- Outer tube of an electric linear actuator. It encloses the screw and nut, carries the cap that guides the rod, and takes the nut's turning reaction.
- Yearly need: 20,000.
- Torque: up to 6.8 N m, from a liner glued inside to the socket at the rear. No thrust, and only small side loads from the rod.
- Datum: the floor of the socket.
- Socket: M50x1 thread from 2.1 to 8 mm, then a 50.7 mm bore up to 13 mm. Its O-ring groove, 52.9 mm across for a 1.5 mm cord, lies at 9.4 to 11.5 mm.
- Liner: 46.4 mm outside, from 0 to 410 mm.
- Cap: from 410 to 434 mm. It has an M48x1 thread on its first 11 mm, then a 48.5 mm body with a 46 x 1.5 mm O-ring at 428 mm.
- A motor gasket lies 31.2 mm from the axis.
- Outdoors: mud, stones, pressure washing at IP69K.

Since no thrust passes through this tube, plain S235 is enough. I start from drawn tube, 50.8 mm outside with a 2 mm wall, so most of its 434 mm needs no cutting. Only the ends are turned and threaded, and the outside is powder coated from 13 mm forward. The socket thread and the land behind it are masked: the land has only 0.05 mm of room per side in the socket, and a powder coat is 0.06 mm or more. Water reaches the uncoated steel just ahead of the O-rings at both ends, and rust would creep under them, so the whole tube is zinc-nickel plated before it is coated. A plating of 5 µm fits the land and the threads.

Where the torque passes, the wall is thinnest at the root of the M50x1 thread, about 1 mm. There 6.8 N m gives 6,800 / (2π x 23.9² x 1) = 1.9 MPa of shear.

Behind the socket thread comes a smooth 50.6 mm land for the socket's O-ring. The thread is 0.6 mm smaller than the land, so it passes through the ring first, and a short ramp then spreads the ring.

At the front, the M48x1 thread lies deeper than the 48.6 mm sealing bore, so the cap's O-ring never crosses it. The mouth opens at 20° to 49.4 mm, just wider than the fitted ring, and leads it in without shaving it. A relief behind the thread gives the tool room to run out.

The part in build123d (millimetres):

```python
"""Cover tube."""

import math
from build123d import *

EDGE, LEAD_IN = 0.3, 20  # broken edges of turned pieces, and the angle of a mouth that an O-ring enters
SOCKET_Z = 41
TUBE_D, TUBE_BORE, TUBE_END_Z = 50.8, 46.8, 462
TUBE_Z, TUBE_THREAD, TUBE_THREAD_L, TUBE_SEAT = 28, 50, 8, 50.6  # M50x1, and a land for the O-ring
CAP_THREAD, CAP_THREAD_L, CAP_BORE, CAP_L = 48, 11, 48.6, 24  # M48x1
TUBE_L = TUBE_END_Z - TUBE_Z
LINER_L = TUBE_L - CAP_L
TUBE = [(TUBE_THREAD, 0, TUBE_THREAD_L + 0.5), (TUBE_SEAT, TUBE_THREAD_L + 0.5, SOCKET_Z - TUBE_Z), (TUBE_D, SOCKET_Z - TUBE_Z, TUBE_L, 0.5)]
TUBE_INSIDE = [(TUBE_BORE, 0, LINER_L - 1), (CAP_THREAD, LINER_L - 1, LINER_L + CAP_THREAD_L), (CAP_BORE, LINER_L + CAP_THREAD_L, TUBE_L, 1.1)]
TUBE_RELIEF = (CAP_THREAD + 0.2, LINER_L - 2, LINER_L)


def contour(steps, side=1):
    """(r, z) along turned steps with their edges broken, or (r, z, radius) at a rounded one; side is -1 in a bore."""
    points = []
    for k, (d, start, end, *radius) in enumerate(steps):
        for z, way in ((start, 1), (end, -1)):
            rise = side * (d - steps[k - way][0]) / 2 if 0 <= k - way < len(steps) else math.inf
            if radius and z == end:
                points += [(d / 2, z, *radius)] if side > 0 else [(d / 2, z - radius[0]), (d / 2 + radius[0] * math.tan(math.radians(LEAD_IN)), z)]
            elif rise > 2 * EDGE:
                points += [(d / 2 - side * EDGE, z), (d / 2, z + way * EDGE)][::way]
            else:
                points.append((d / 2, z + way * max(2 * rise, 0)))  # a low step is a ramp
    return points


def half_section(outside, inside=None, grooves=(), inner_grooves=()):
    """What is revolved about z."""
    bore = contour(inside, -1) if inside else [(0, outside[0][1]), (0, outside[-1][2])]
    with BuildSketch(Plane.XZ) as section:
        Polygon(*(point[:2] for point in contour(outside)), *bore[::-1], align=None)
        for r, z, radius in (point for point in contour(outside) if len(point) == 3):
            fillet(section.vertices().sort_by_distance((r, z, 0))[0], radius)
        for cuts, align in ((grooves, Align.MIN), (inner_grooves, Align.MAX)):
            for d, start, end in cuts:
                with Locations((d / 2, start)):
                    Rectangle(d / 2, end - start, align=(align, Align.MIN), mode=Mode.SUBTRACT)
    return section.sketch


with BuildPart() as part:
    revolve(half_section(TUBE, TUBE_INSIDE, inner_grooves=[TUBE_RELIEF]), Axis.Z)

result = part.part
```
